- Sits on top of a toy quadcopter's rotor shaft and carries a propeller that the user can change with a screwdriver.
- Datum: its underside, z 0, which rests on a bronze bush 4 mm across when the rotor stands still.
- Shaft: hardened steel, 1.96 mm, plain up to z 3 and knurled from there to its end at z 7.5, crests also 1.96. Pressed in once, for good.
- Propeller: a hexagon socket 3.7 mm across flats and 5 mm deep, whose floor must come to rest at z 13.3. The floor is 1 mm thick and takes a 1.7 × 5 mm self-tapping screw from above.
- During assembly the body's top, with 6 mm holes, is lowered over it.
- Carries up to 6.4 mN·m in either direction and 0.45 N of lift; crashes.
- 400,000 a year.

Two joints with different lives meet here: a permanent press on steel, and a screw that is undone after crashes. Acetal suits both, since it is springy round a press fit and holds a thread formed by the screw. It also slides on the bush. It is injection moulded.

The lower 8 mm is round, 4.2 mm across, and passes the 6 mm holes easily. Its bore is 1.92 mm over the plain shaft, which steadies it, and 1.88 mm over the knurl, which takes the torque.

The upper 5.3 mm is a hexagon, 3.6 mm across flats. It is slightly longer than the socket, so the screw clamps the propeller's floor on the top face and not on the shoulder. The torque is small: each corner presses square to a flat of the socket, on a line 0.95 mm from the axis, so 6.4 N·mm over six corners is 1.1 N each. The pilot is 1.36 mm and 4.6 mm deep for 4 mm of screw. A 1.2 mm hole joins it to the shaft bore.

The part in CadQuery (millimetres):

```python
"""Propeller adapter."""

from math import cos, radians, sin, tan
import cadquery as cq

PIN_DRAFT = 0.6
LEAD_IN = 0.3
END_PLAY = 0.5
GEAR_HUB_H = 2.7
MOTOR_Z = -7.5
BUSH_BORE = 2
PRESS = 0.08
JOURNAL_D = BUSH_BORE - 0.04
TIP_KNURL_L = 4.5
SHAFT_L = 30
ADAPTER_D = 4.2
HEX_AF = 3.6
HEX_L = 5.3
CARRIER_WALL = 0.8
TUBE_TOP = 11
CARRIER_BOTTOM = MOTOR_Z - CARRIER_WALL
GEAR_Z = CARRIER_BOTTOM - END_PLAY - GEAR_HUB_H  # the height from which SHAFT_L counts, with the rotor at rest; on the same scale TUBE_TOP is the part's underside
PROP_Z = 25
HUB_FLOOR = 1
HEAD_SEAT = 0.3
ADAPTER_TOP = PROP_Z + HEAD_SEAT - HUB_FLOOR
PROP_SCREW_D = 1.7
PILOT = 0.8
PILOT_DEPTH = 4.6


def turned(points):
    """A solid of revolution about Z from its (radius, height) profile."""
    return cq.Workplane("XZ").polyline(points).close().revolve(360, (0, 0), (0, 1))


def bore(d, mouth, end, lead=LEAD_IN, angle=30):
    """A plain hole from the height of its mouth to that of its end, with a lead-in."""
    r = d / 2
    return turned(
        [
            (0, mouth),
            (r + lead * tan(radians(angle)), mouth),
            (r, mouth + (lead if end > mouth else -lead)),
            (r, end),
            (0, end),
        ]
    )


JOURNAL_END = SHAFT_L - TIP_KNURL_L
ADAPTER_L = ADAPTER_TOP - TUBE_TOP


def make_propeller_adapter():
    round_l = ADAPTER_L - HEX_L
    round_top_r = ADAPTER_D / 2 + round_l * tan(radians(PIN_DRAFT))
    body = turned([(0, 0), (ADAPTER_D / 2, 0), (round_top_r, round_l), (0, round_l)])
    corner_r = HEX_AF / 2 / cos(radians(30))
    corners = [(corner_r * cos(radians(a)), corner_r * sin(radians(a))) for a in range(0, 360, 60)]
    hexagon = (
        cq.Workplane("XY", origin=(0, 0, round_l))
        .polyline(corners)
        .close()
        .extrude(HEX_L, taper=PIN_DRAFT)
        .faces(">Z")
        .edges()
        .chamfer(LEAD_IN)
    )
    shaft_hole = cq.Workplane("XY").circle((JOURNAL_D - PRESS) / 2).extrude(SHAFT_L + GEAR_Z - TUBE_TOP)
    through_hole = cq.Workplane("XY").circle(HEX_AF / 6).extrude(ADAPTER_L)
    return (
        body.union(hexagon)
        .cut(bore(JOURNAL_D - PRESS / 2, 0, JOURNAL_END + GEAR_Z - TUBE_TOP))
        .cut(shaft_hole)
        .cut(bore(PILOT * PROP_SCREW_D, ADAPTER_L, ADAPTER_L - PILOT_DEPTH))
        .cut(through_hole)
    )


result = make_propeller_adapter()
```
